This part closes the underside of a pallet shuttle's frame against dust and carries its battery (20 kg) and electrics. From the frame's centre, x across and y along, the frame has M5 threads at (±283.5; 0, ±230), (±407; ±150, ±452) and (0, ±359). Wheel flanges stand outside x = ±412 at y = ±251 and ±414, and reach 2.5 mm below the frame. Guide rollers and their pads descend through x = ±240 to 319, y = ±449 to 500, and the wheels' housings and carriers through x = ±280 to 378, beyond y = ±466; wheels work beyond x = ±262, y = ±504. The battery needs M6 threads at x = -37, -121 and -214, y = 12 and 272. Seven electrical units and two switch brackets need M4 pairs, and a code reader looks down at (0, -314). A tow hook must find a hold at each end, within y = ±566. Dry indoor use; 200 a year.

The tray is a flat part with many holes, so I laser-cut it from 3 mm S235 and zinc plate it. Nothing needs folding.

The main area is 826 mm wide and 920 mm long. A nose 470 mm wide runs on to y = ±562 at each end. Beside each nose, the floor is cut back to y = ±444 between x = ±235 and ±325, which leaves the descending rollers 5 mm. Shallow notches 48 mm long clear the wheel flanges.

Three millimetres is too thin for useful threads, so the units and the battery are screwed to clinch nuts, pressed in from below: 18 holes of 5.4 mm for M4 and six of 8.75 mm for M6. Sixteen holes of 5.5 mm take the frame screws. The code reader looks through a 28 mm square window. A 40 x 16 mm slot in each nose, at y = ±536, takes the tow hook.

The model, in CadQuery:

```python
"""Floor tray."""

import math
import cadquery as cq

SIDES = (1, -1)


def polar(radius, angle):
    return radius * math.cos(math.radians(angle)), radius * math.sin(math.radians(angle))


DECK_X = 247
GUIDE_Y = 300
WHEEL_OUT = 55
AISLE_X = 325
LANE_FACE = 467
OUTER_Y = 414
PLATE, FLOOR_T = 10, 3
SIDE_X = LANE_FACE - WHEEL_OUT
PILLOW_H = 36.5
PARTITION_X = AISLE_X - PILLOW_H  # outer face
BAY_X = PARTITION_X - PLATE
CASE_Y = 430
CASE_T = 33
END_Y = CASE_Y - 2 * CASE_T  # the seat of a gear case
HOOD_SCREWS_Y, FLOOR_SCREWS_Y = (-230, 0, 230), (-452, -150, 150, 452)
FLOOR_END, FLOOR_NOSE = 460, (470, 562)  # the floor closes the underside, all but the four wheel wells
FLOOR_BAY = (AISLE_X, 444)  # where the aisle guide rollers and their pads go down
TOW_Y, TOW_L, TOW_W = 536, 40, 16  # a slot in each nose of the floor takes a tow hook
CLINCH_HOLE, BIG_CLINCH_HOLE = 5.4, 8.75  # for M4 and M6 clinch nuts
INNER_Y = 251.25
BLOCK_W = 70
GUIDE_HEAD_D = 38
CARRIER_GUIDE_X, CARRIER_GUIDE_Y = 105, 464.5
BATTERY_AT = (-75, 142)
BATTERY_STEP = 101
BATTERY_SCREWS = [(BATTERY_AT[0] + x, BATTERY_AT[1] + s * 130) for x in (38, -46) for s in SIDES]  # the washers of the second pair clamp both modules
BATTERY_STUDS = [(BATTERY_AT[0] - BATTERY_STEP - 38, y) for _, y in BATTERY_SCREWS[:2]]  # the outer module's far feet slide under their washers
BATTERY_NUTS = BATTERY_SCREWS + BATTERY_STUDS
DRIVE_SIZE, CONTACTOR_SIZE, FUSE_SIZE = (140, 76, 34), (54, 44, 40), (64, 30, 40)
CONVERTER_SIZE = (70, 70, 36)
RELAY_SIZE = (90, 66, 45)
READER_SIZE = (44, 40, 34)
EAR = 6  # from a unit's end to its screw
FLOOR_UNITS = {"Servo drive": [((190, 150), 90, DRIVE_SIZE), ((104, -312), 0, DRIVE_SIZE)], "Contactor": [((196, 38), 0, CONTACTOR_SIZE)],
               "Safety relay": [((-105, -318), 0, RELAY_SIZE)], "Code reader": [((0, -314), 90, READER_SIZE)],
               "Fuse": [((80, 335), 0, FUSE_SIZE)], "Converter": [((183, 301), 90, CONVERTER_SIZE)]}
SWITCH_NOSE = 14
SWITCH_GAP = 1.5
SWITCH_SCREWS = (14, 26)
SWITCH_BRACKETS = {"deck up": (GUIDE_HEAD_D / 2 - DECK_X + SWITCH_GAP + SWITCH_NOSE, -GUIDE_Y),
                   "wheels down": (BLOCK_W / 2 - CARRIER_GUIDE_X + SWITCH_GAP + SWITCH_NOSE, -CARRIER_GUIDE_Y)}  # on the floor


def unit_screws(units):
    """Where the screws of electrical units stand, in plan."""
    return [(x + s * polar(size[0] / 2 + EAR, turn)[0], y + s * polar(size[0] / 2 + EAR, turn)[1])
            for copies in units.values() for (x, y), turn, size in copies for s in SIDES]


CLEAR = {3: 3.4, 4: 4.5, 5: 5.5, 6: 6.6, 8: 9, 10: 11, 12: 13.5, 14: 15.5}
FLOOR_SCREWS = [*((s * (BAY_X + PLATE / 2), y) for s in SIDES for y in HOOD_SCREWS_Y), *((s * (SIDE_X - PLATE / 2), y) for s in SIDES for y in FLOOR_SCREWS_Y),
                *((0, s * (END_Y - PLATE / 2)) for s in SIDES)]
SWITCH_FEET = [(x + along, y) for x, y in SWITCH_BRACKETS.values() for along in SWITCH_SCREWS]
FLOOR_NUTS = unit_screws(FLOOR_UNITS) + SWITCH_FEET

bays = (
    cq.Workplane("XY")
    .pushPoints([(0, s * (FLOOR_BAY[1] + 50)) for s in SIDES])
    .rect(2 * FLOOR_BAY[0], 100)
    .extrude(FLOOR_T)
)
nose = cq.Workplane("XY").rect(FLOOR_NOSE[0], 2 * FLOOR_NOSE[1]).extrude(FLOOR_T)
# for the wheel housings' flanges
flanges = (
    cq.Workplane("XY")
    .pushPoints([(a * (SIDE_X + 9), b * y) for a in SIDES for b in SIDES for y in (INNER_Y, OUTER_Y)])
    .rect(20, 48)
    .extrude(FLOOR_T)
    .edges("|Z")
    .fillet(4)
)
window = (
    cq.Workplane("XY")
    .pushPoints([FLOOR_UNITS["Code reader"][0][0]])
    .rect(28, 28)
    .extrude(FLOOR_T)
    .edges("|Z")
    .fillet(4)
)

tray = (
    cq.Workplane("XY")
    .rect(2 * SIDE_X + 2, 2 * FLOOR_END)
    .extrude(FLOOR_T)
    .cut(bays)
    .union(nose)
    .edges("|Z")
    .fillet(5)
    .cut(flanges)
    .cut(window)
    .pushPoints([(0, s * TOW_Y) for s in SIDES])
    .slot2D(TOW_L, TOW_W)
    .cutBlind(FLOOR_T)
)
for places, diameter in ((FLOOR_SCREWS, CLEAR[5]), (BATTERY_NUTS, BIG_CLINCH_HOLE), (FLOOR_NUTS, CLINCH_HOLE)):
    tray = tray.pushPoints(places).circle(diameter / 2).cutBlind(FLOOR_T)

result = tray
```
